This is the bearing on which a mower's swinging knife turns.

- An M10 bolt passes up through it and clamps it against the underside of a flat rotor.
- The knife is 3 mm thick with a 16 mm hole. It must stay free to swing when the bolt is fully tight, and must not drop off.
- At speed the knife pulls sideways with 830 N.
- The bolt's head is 16 mm across flats and bears on the lower end.
- Sand and wet grass reach the joint, and it is never greased.
- Yearly number: 40.

The bolt must clamp hard while the knife stays loose, so the clamping force goes through a sleeve that is longer than the knife is thick. Its 15.6 mm body is 3.6 mm long, which leaves the 3 mm knife 0.6 mm of play. Below it, a flange 22 mm across and 2 mm thick keeps the knife on; it overlaps the 16 mm hole by 3 mm all round.

The bore is 10.2 mm for the M10 bolt, so the wall is 2.7 mm. The knife bears on it with 830 / (15.6 × 3) = 18 MPa. That is low, but sand gets in and there is no grease. The bush is therefore turned from C45, hardened to 45 HRC, and zinc-plated against rust.

The part in CadQuery (millimetres):

```python
"""Knife bush."""

import cadquery as cq

KNIFE = (55, 36, 3)
KNIFE_PLAY = 0.6

KNIFE_BUSH_L = KNIFE[2] + KNIFE_PLAY + 2

hub = (
    cq.Workplane("XY")
    .circle(15.6 / 2)
    .extrude(KNIFE_BUSH_L)
    .faces(">Z")
    .edges()
    .chamfer(0.3)
)

result = (
    cq.Workplane("XY")
    .circle(22 / 2)
    .extrude(2)
    .edges("%CIRCLE")
    .chamfer(0.3)
    .union(hub)
    .faces(">Z")
    .workplane()
    .hole(10.2)
)
```
